A long control rod runs under the tail boom of a drone helicopter and would buckle without a support on the way.

- Boom: 25 mm outside, smooth aluminium. The guide is slid along it and fixed for good.
- Rod: aluminium tube, 5 mm outside and 2 mm inside, 834 mm between its end joints. It runs parallel to the boom, 29.6 mm below and 8 mm to one side of its axis.
- Guide position: 350 mm from the rod's front joint.
- The rod pushes with up to 25 N and slides about 9 mm each way.
- As its end levers swing, it wanders up to 1.2 mm off its middle line at the guide and must not be pinched.
- Side forces are only a few newtons.
- -10 to 40 °C, dusty, no lubrication.
- 60 a year.

Left free, the rod buckles at about 29 N, hardly more than the 25 N it carries. Held here, its longest free length is 484 mm and it stands at least 87 N.

The guide is a band round the boom, a short web and an eye, all in one 8 mm thick piece. The eye sits off to one side, which is awkward to machine, and 60 a year don't pay for a mould. So it is printed in PA12 powder, which also runs dry against aluminium.

The eye's hole is 8 mm. That leaves 1.5 mm round the rod, more than the 1.2 mm it wanders, so the levers' swing can't pinch it. It does touch in normal use: left free, it would sag 1.3 mm here under its own weight, so toward the ends of its stroke, or when it pushes hard, it rests on the eye. It presses there with less than 1 N, and slides on. The eye has a 2.5 mm wall.

The band is bored 25.3 mm, to slide along the boom and leave a film of adhesive. Its wall is 2.85 mm. Bonding needs no screw hole in the boom.

The model, in CadQuery:

```python
"""Pushrod guide."""

import cadquery as cq

BOOM_Z = 480
FRAME_IN = 30  # inner face of each frame side
BALL_NECK = 5.4
SERVO_FACE = 16.6
BOOM_D = 25
BRACKET_T = 4
CRANK_T = 4
CRANK_Z = BOOM_Z - 16 - BRACKET_T - 0.2 - CRANK_T  # its underside
PUSH_X, PUSH_Z = -(FRAME_IN - SERVO_FACE - BALL_NECK), CRANK_Z - BALL_NECK
PUSH_D = 5

BAND_BORE, BAND_D = BOOM_D + 0.3, BOOM_D + 6  # fittings bonded round the boom: it runs along z, y is up


def make_pushrod_guide():
    eye = (-PUSH_X, PUSH_Z - BOOM_Z)
    band = cq.Workplane("XY").circle(BAND_D / 2).extrude(4, both=True)
    boss = cq.Workplane("XY").center(*eye).circle(6.5).extrude(4, both=True)
    web = (
        cq.Workplane("XY")
        .polyline([(-1, -12), (eye[0] - 3, eye[1]), (eye[0] + 3, eye[1]), (7, -11)])
        .close()
        .extrude(4, both=True)
    )
    bore = cq.Workplane("XY").circle(BAND_BORE / 2).extrude(5, both=True)
    eye_hole = cq.Workplane("XY").center(*eye).circle((PUSH_D + 3) / 2).extrude(5, both=True)
    return band.union(web).union(boss).cut(bore).cut(eye_hole)


result = make_pushrod_guide()
```
